- Job: plain corner upright of a welded packing cell that carries two fast robots from its roof.
- Heights from the floor: it stands on a 90 x 110 mm foot plate whose top is at 180 mm. The plate is 20 mm thick and sits on the screw of an M20 levelling foot, which passes through it and ends 35 mm inside the post. A 4 mm cap closes it, with the cap's top at 2,200 mm.
- At the top it meets two beams, both 140 mm high with undersides at 2,060 mm: one 110 mm wide along the cell, one 90 mm wide across it. Outer faces are flush.
- Rails, pane tabs and door hinges join its inner faces at heights that differ from corner to corner.
- At 210 mm a sill, a 50 x 50 x 3 mm tube 1,700 mm long, is welded between it and the next post along the cell.
- Load: 4.9 kN downward if the cell rocks on two feet; 110 N sideways at the beams, reversing several times a second. Sway under 1 mm.
- Hosed down nightly.
- 120 a year.

Stiffness decides this post, since 4.9 kN on some 1,500 mm² of metal is only about 3 MPa. I take stainless box section of 90 x 110 x 4 mm, which matches the widths of both beams, so their faces run flush and weld along the edges.

About its weaker axis the section has roughly 2.0 million mm⁴. With the foot free to tilt on the floor and 2,060 mm up to the beams, 110 N moves the top by 110 x 2,060³ / (3 x 200,000 x 2,000,000) = 0.8 mm. The foot's M20 screw, with some 4,000 mm⁴, bends too and adds 110 x 160³ / (3 x 200,000 x 4,000) = 0.2 mm.

That alone would use up the 1 mm, so the post needs its sill. With some 200,000 mm⁴, and at the 0.00035 rad of tilt that it leaves, the sill holds back 6 x 200,000 x 200,000 x 0.00035 / 1,700 = 49,000 N mm. This takes off 49,000 x 2,060² / (2 x 200,000 x 2,000,000) = 0.26 mm. The long beam's own bending adds 0.1 mm, which makes the sway about 0.8 mm.

The length is what foot plate and cap leave: 2,016 mm, sawn square. There are no holes. Everything that joins it is welded on, so one plain piece suits different corners and the tube takes in no wash water through its walls. The foot's thread opens into it from below, and must be sealed once the cell stands level.

The part in build123d (millimetres):

```python
"""Post. z = 0 is its lower end, on the foot plate, 180 mm above the floor; x runs along the cell."""

import math
from build123d import *

CELL_L, CELL_D, CELL_H = 1880, 1550, 2200
POST_W, POST_D, POST_Z, BEAM_H = 90, 110, 160, 140
TUBE_WALL, LIGHT_WALL = 4, 3
CAP_T, FOOT_PLATE_T = 4, 20
SPAN_X, SPAN_Y = CELL_L - 2 * POST_W, CELL_D - 2 * POST_D
POST_L = CELL_H - CAP_T - POST_Z - FOOT_PLATE_T
SILL = 50
CROSSBEAM = 60
CROSSBEAM_Z = 620
TRESTLE = 40
TRESTLE_L = 555
BEARER_W = 60
BEARER_H = 100
STILE_W = 40
STILE_D = 20
STILE_L = 1825
SIDE_Z = 790
DOWN = (0, 0, -1)
ON = (Align.CENTER, Align.CENTER, Align.MIN)
LEAD_IN = 0.4


def core_of(hole):
    """Diameter and depth of the drilled hole under a thread or a reamed seat."""
    if hole.kind == "tap":
        return round(hole.d - hole.pitch + 0.01, 1), hole.depth + hole.blind * math.ceil(2 * hole.pitch + 0.5)
    if hole.kind == "ream":
        return round(hole.d - (0.2 if hole.d < 13 else 0.5), 1), hole.depth + hole.blind
    return hole.d, hole.depth


def cut_holes(holes):
    for hole in holes:
        with Locations(Plane(hole.at, z_dir=hole.along)):
            for d, depth in {(hole.d, hole.depth), core_of(hole)}:
                Cylinder(d / 2, depth, align=ON, mode=Mode.SUBTRACT)
        if hole.lead:
            cut_lead_in(hole.d, hole.at, hole.along, hole.lead)


def cut_lead_in(d, at, along=DOWN, size=LEAD_IN):
    with Locations(Plane(at, z_dir=along)):
        Cone(d / 2 + size, d / 2 - size, 2 * size, align=ON, mode=Mode.SUBTRACT)


def box_section(w, h, wall):
    with BuildSketch() as sketch:
        RectangleRounded(w, h, 2 * wall)
        RectangleRounded(w - 2 * wall, h - 2 * wall, wall, mode=Mode.SUBTRACT)
    return sketch.sketch


TUBES = {  # width, height, wall, length
    "Post": (POST_W, POST_D, TUBE_WALL, POST_L),
    "Long beam": (POST_D, BEAM_H, TUBE_WALL, SPAN_X),
    "End beam": (POST_W, BEAM_H, TUBE_WALL, SPAN_Y),
    "Sill": (SILL, SILL, LIGHT_WALL, SPAN_X),
    "Bearer": (BEARER_W, BEARER_H, TUBE_WALL, SPAN_X),
    "Crossbeam": (CROSSBEAM, CROSSBEAM, LIGHT_WALL, SPAN_Y),
    "Trestle": (TRESTLE, TRESTLE, LIGHT_WALL, TRESTLE_L),
    "Trestle leg": (TRESTLE, TRESTLE, LIGHT_WALL, SIDE_Z - TRESTLE - CROSSBEAM_Z - CROSSBEAM / 2),
    "Door stile": (STILE_W, STILE_D, LIGHT_WALL, STILE_L),
}
name = "Post"
holes = ()

w, h, wall, length = TUBES[name]
with BuildPart() as p:
    extrude(box_section(w, h, wall), length)
    cut_holes(holes)

result = p.part
```
